A sampler's needle guide hangs on a sliding steel rod, 3 mm thick, which a spring pushes down. This part ends that motion by landing on a plastic fork of the carriage.

The numbers, from the fork's upper face:
- The fork has a 4.4 mm bore round the rod, with a mouth to the front.
- A retaining clip sits in a groove of the rod; its lower face is 6 mm up.
- At rest the spring presses with 2.3 N. After a quick withdrawal the rod and its fittings, under 20 g in all, can arrive at 0.8 m/s.
- The rod rises 41 mm and takes this part past a tab whose edge is 3.37 mm from the rod's axis.
- The height of rest must not drift, because the foot below passes the tallest caps by only 1.5 mm.

It works dry, in solvent vapour. A thousand are needed a year.

The landing face must be square to the rod and must not wear, so I turn the collar from free-cutting brass in one setting.

It is 6 mm long and fills the space between fork and clip. The 3.05 mm bore slips over the rod and leaves a thin gap for adhesive. The clip backs it, so an arrival at speed doesn't depend on the glue alone.

The lower flange is 5.6 mm across. It overlaps the fork's 4.4 mm bore by 0.6 mm all round, except at the mouth, and still passes the tab with 0.57 mm to spare. It is 2 mm thick. A second flange of the same diameter, 1.5 mm thick, meets the clip, and the neck between them is 4.3 mm.

The model, in build123d:

```python
"""Support collar. It lands on the fork; the clip backs it."""

from build123d import *

SUPPORT_D = 3
COLLAR_TOP = 190
SLEEVE_NECK = 4.3
FORK_Z = 180.2
FORK_T = 3.8
COLLAR_Z = FORK_Z + FORK_T


def poly(*corners, r=0):
    """Corners are (u, v), rounded by r, or (u, v, radius)."""
    with BuildSketch() as outline:
        turn = sum(a[0] * b[1] - a[1] * b[0] for a, b in zip(corners, corners[1:] + corners[:1]))
        Polygon(*[c[:2] for c in (corners if turn > 0 else corners[::-1])], align=None)
        for u, v, radius in [(*c, r)[:3] for c in corners]:
            if radius:
                fillet(outline.vertices().sort_by_distance((u, v, 0))[0], radius)
    return outline.sketch


def spin(*profile, mode=Mode.ADD):
    """Revolves (radius, z) corners about z."""
    revolve(Plane.XZ * poly(*profile), Axis.Z, mode=mode)


def spool_profile(*flanges):
    """Flanges (radius, from z, to z) on a neck."""
    neck = SLEEVE_NECK / 2
    return [corner for r, low, high in flanges for corner in ((neck, low), (r, low), (r, high), (neck, high))][1:-1]


COLLAR_L = COLLAR_TOP - COLLAR_Z
COLLAR_PROFILE = spool_profile((2.8, 0, 2), (2.8, COLLAR_L - 1.5, COLLAR_L))
COLLAR_BORE = SUPPORT_D + 0.05

with BuildPart() as collar:
    spin(*COLLAR_PROFILE, (COLLAR_BORE / 2, COLLAR_L), (COLLAR_BORE / 2, 0))

result = collar.part
```
